- Job: lower flange of a crane's welded I girder, and the track on which its trolley runs.
- Datum: the running surface, the girder's centre plane and mid-span.
- End plates: their inner faces are 1,897 mm either side of mid-span.
- Web: 10 mm thick, standing on the centre plane, 280 mm high. A 160 × 20 mm top flange lies on it.
- Trolley wheels run on top, on both sides of the web. Their flanges' inner faces are 164 mm apart, and the trolley needs 3 to 5 mm of side play in all.
- Counter rollers pass below, their tops 21.5 mm under the running surface. They need 1 to 2 mm of gap.
- Loads: 57 kN m of girder bending. One wheel presses with up to 26 kN, centred 63 mm from the centre plane.
- Indoors, damp and salty.
- 20 a year.

The neighbours leave little freedom in section. Wheel flanges 164 mm apart, less 4 mm of play, give a width of 160 mm. The counter rollers leave room for 20 mm of thickness with a 1.5 mm gap.

The thickness must also carry the wheel. 26 kN acts 58 mm outside the web's face, which is 1.5 kN m. Spread at 45° over a 116 mm strip, it gives about 195 MPa across the flange, with 56 MPa along it from the girder's bending. A 15 mm flange would see about 350 MPa across, the yield point of S355.

A standard 160 × 20 flat bar in S355 won't do as rolled: its width may be out by more than 2 mm, and the trolley's side play allows 1 mm. So a wider flat, such as 180 × 20, is sawn to 3,794 mm and milled on both long edges to 160 ± 0.5 mm. Its thickness stays as rolled, but must measure 19.5 to 20.5 mm to keep the counter rollers' gap. It has no holes: web and end plates are welded on, and the track stays unbroken.

CAD program (CadQuery, mm):

```python
"""Bottom flange, along z from one end, with y up: the running surface is at y = 10, the girder's centre plane at x = 0 and mid-span at z = 1897."""

import cadquery as cq

SPAN = 4000
CARRIAGE_W = 120
FLANGE_W = 160
FLANGE_T = 20
JOINT_T = 25
END_PLATE_T = 15
SHIM_T = 3  # shims are picked from 1 to 6 thick at assembly, and take up the errors of the weldments
JOINT_STACK = JOINT_T + SHIM_T + END_PLATE_T
GIRDER_LENGTH = SPAN - CARRIAGE_W - 2 * JOINT_STACK
w = FLANGE_W
t = FLANGE_T
length = GIRDER_LENGTH

bar = cq.Workplane("XY").rect(w, t).extrude(length)

result = bar
```
